- Holds and adjusts the spring behind an air pad, which presses a slide of a measuring machine onto its guide.
- Datum: the centre of the ball on which the pad tilts. The wall that holds this part runs from 5 to 20 mm behind it.
- A plunger 10.1 mm across ends 12.4 mm behind the datum. A stack of 10 mm disc springs follows, 6.6 mm long when set.
- Spring force is 270, 530 or 1,060 N, depending on the pad. The stiffest stack gains about 2,360 N for each millimetre.
- Set from outside by hand, then locked with a nut 8 mm high.
- 18 mm are free behind the wall.
- Damp air; 1,500 a year.

With the stiffest springs, an eighth of a turn on a normal M16 thread of 2 mm pitch changes the force by 590 N. A pitch of 1 mm halves that, so the thread is M16 x 1.

The screw is hollow at the front. A 10.2 mm bore guides plunger and springs, and its floor lies 19 mm behind the datum, where the set stack ends. About 2.3 mm of wall is left under the thread. A 3 mm vent lets air out as the plunger moves.

It ends 31 mm behind the datum. The lock nut takes the first 8 mm behind the wall, and 3 mm stay clear for a screwdriver slot 2 mm wide and 2.5 mm deep.

Turned from stainless 303, it needs no plating, which would take up the play of a fine thread.

The part in CadQuery (millimetres):

```python
"""Preload screw."""

import cadquery as cq

NECK = 5
STUD_L = 31
PRELOAD_D, PRELOAD_BORE, PRELOAD_DEEP, PRELOAD_VENT = 16, 10.2, 14, 3
SLOT_W, SLOT_DEEP = 2, 2.5


def screw_slot(body):
    return body.faces(">Z").workplane().rect(2 * PRELOAD_D, SLOT_W).cutBlind(-SLOT_DEEP)


def spring_bore(body):
    """The room for a plunger and its disc springs, with a vent."""
    return (
        body.faces("<Z").workplane()
        .cboreHole(PRELOAD_VENT, PRELOAD_BORE, PRELOAD_DEEP)
        .faces("<Z").edges(cq.selectors.RadiusNthSelector(0)).chamfer(0.4)
    )


r = PRELOAD_D / 2
screw = (
    cq.Workplane("XY", origin=(0, 0, NECK))
    .circle(r).extrude(STUD_L - NECK)
    .faces("<Z or >Z").edges().chamfer(0.8)
)
screw = spring_bore(screw)
screw = screw_slot(screw)

result = screw
```
